Design the bar that joins two folding blades to a drone's motor. Heights are from the motor's flat top, distances from the rotor's axis.

- The motor is 58 mm across. It offers two M3 threads, 7 mm to each side of the axis and 4.6 mm deep. Between them the shaft's head stands up, 7.46 mm across and 2 mm high.
- Each blade pivots 17 mm out, on a 6 mm bush 7 mm long. An M4 x 16 screw comes down through a 2 mm top plate and the bush.
- The blade's eye is 16 mm across. With its washer it sits 0.5 mm over this part, and its trailing edge hangs 6 mm below the eye.
- Blades fold back over the motor by hand.
- At 5,500 rpm each 22 g blade, its mass centred at 104 mm, pulls outward with about 760 N. The rotor lifts 54 N.
- Outdoor use; 600 a year.

The blades' pull and their sweep over the motor set this part. It is a round-ended bar, 50 x 16 x 9 mm, milled from 7075-T6 in two set-ups and anodised.

At 9 mm high, it lets a folded blade's trailing edge pass about 3.5 mm above the motor. The M4 screws get 7 mm of thread.

The weakest section is at the M3 screws, with 104 mm² left. The blades pull about 8 mm above its middle. Even with no help from the top plate, that gives about 50 MPa in tension and bending, far below the alloy's yield of about 470 MPa.

The M3 heads reach 9.75 mm from the axis and the blade's eye comes in to 9 mm, so the heads are sunk 3.5 mm. A recess underneath, 7.5 mm across and 3 mm deep, takes the shaft's head and centres the bar on it.

CAD program (CadQuery, mm):

```python
"""Blade hub."""

import cadquery as cq

M3_CLEAR = 3.4
SHAFT_HEAD = (7.5, 2)
BLADE_PIVOT = 17
CLAMP_W = 16
CLAMP_H = 9
CLAMP_SCREW = 7
CLAMP_SINK = 3.5

BLADE_PIVOTS = ((BLADE_PIVOT, 0), (-BLADE_PIVOT, 0))


def make_blade_hub():
    screws = [(-CLAMP_SCREW, 0), (CLAMP_SCREW, 0)]
    return (
        cq.Workplane("XY")
        .slot2D(2 * BLADE_PIVOT + CLAMP_W, CLAMP_W)
        .pushPoints(BLADE_PIVOTS)
        .circle(4 / 2)
        .extrude(CLAMP_H)
        .faces("<Z")
        .workplane(origin=(0, 0, 0))
        .hole(SHAFT_HEAD[0], SHAFT_HEAD[1] + 1)
        .faces(">Z")
        .workplane(origin=(0, 0, CLAMP_H))
        .pushPoints(screws)
        .cboreHole(M3_CLEAR, 6, CLAMP_SINK)
    )


result = make_blade_hub()
```
